- It joins two door members at right angles, at the top and bottom of a cabinet door's free edge.
- Members: 20 mm square aluminium tubes with a 17 mm square bore. Each ends 20 mm from the door's outer edge that it runs towards. Their front and rear faces must be flush with this part's.
- Gasket: its foot, 7 mm wide, is stuck along the outer edge of the door's rear face, and turns here with an outer radius of 14 mm. It needs a flat base.
- Load: a handle on the vertical tube is pulled with 25 N, shared by two points. Each lies 192 mm from the nearer tube end; the tube is 480 mm long.
- People brush past this corner when the door stands open.
- The joint must be airtight, from -20 to +70 °C, and made without welding.
- 6,000 a year, for top and bottom together.

Without welding, the corner can plug into the tubes. I mould it in glass-filled polyamide as a 20 mm block with two hollow legs, each 25 mm long.

The legs are 16.4 mm square at the root, which leaves at least 0.3 mm a side for adhesive sealant. Two crush ribs on each side measure 17.08 mm across, so they centre the tube in its 17 mm bore while the sealant sets. If the vertical tube is held rigidly, the pull puts 12.5 x 192 x 288 / 480 = 1,440 N·mm into a leg, or about 3 MPa at its root.

The outer edge follows the gasket's 14 mm radius, which also leaves no sharp point. The core inside the block is rounded too, by 10.5 mm. A square core would break through the outer curve.

Front and rear faces have no draft, so they lie flush with the tubes and either can take the gasket. One part turned over therefore serves top and bottom.

The model, in CadQuery:

```python
"""Round door corner."""

from math import radians, tan
import cadquery as cq

DRAFT = 0.5
TUBE = 20
WALL = 1.5
BORE = TUBE - 2 * WALL
CORNER_R = 14
LEG, LEG_LENGTH, LEG_BORE, CORE_FLOOR = 16.4, 25, 12.8, 2.5
RIB_ROOT, RIB_TIP, RIB_PITCH, RIB_LEAD, PRESS = 1.6, 1, 9, 2, 0.08  # crush ribs


def corner_leg():
    """A hollow leg on z = 0. Two crush ribs a side centre it in the tube, and adhesive between them carries the load"""
    ribs = (
        cq.Workplane("XY")
        .rect(RIB_ROOT, BORE + PRESS)
        .workplane(offset=LEG_LENGTH - RIB_LEAD)
        .rect(RIB_TIP, BORE + PRESS)
        .workplane(offset=RIB_LEAD)
        .rect(RIB_TIP, LEG - 1)
        .loft(ruled=True)
        .translate((RIB_PITCH / 2, 0, 0))
    )
    leg = cq.Workplane("XY").rect(LEG, LEG).extrude(LEG_LENGTH, taper=DRAFT)
    for angle in (0, 90, 180, 270):
        leg = leg.union(ribs.rotate((0, 0, 0), (0, 0, 1), angle))
    bore = (
        cq.Workplane("XY", origin=(0, 0, LEG_LENGTH))
        .rect(LEG_BORE, LEG_BORE)
        .extrude(-LEG_LENGTH, taper=DRAFT)
    )
    return leg.cut(bore)


# the cube, with draft along y on its two plain faces
corner = (
    cq.Workplane("ZX", origin=(TUBE / 2, -TUBE / 2, TUBE / 2))
    .rect(2 * TUBE, 2 * TUBE)
    .extrude(TUBE, taper=DRAFT)
    .intersect(cq.Workplane("XY").box(TUBE, TUBE, TUBE))
)

leg = corner_leg()
corner = corner.union(leg.rotate((0, 0, 0), (0, 1, 0), 90).translate((TUBE / 2, 0, 0)))
corner = corner.union(leg.translate((0, 0, TUBE / 2)))

# the upright leg's core goes on into the cube
side = LEG_BORE - 2 * LEG_LENGTH * tan(radians(DRAFT))
core = (
    cq.Workplane("XY", origin=(0, 0, TUBE / 2))
    .rect(side, side)
    .extrude(CORE_FLOOR - TUBE, taper=DRAFT)
)
corner = corner.cut(core)

for inset in (CORE_FLOOR + 1, 0):
    corner = corner.edges(
        cq.selectors.NearestToPointSelector((inset - TUBE / 2, 0, inset - TUBE / 2))
    ).fillet(CORNER_R - inset)

result = corner
```
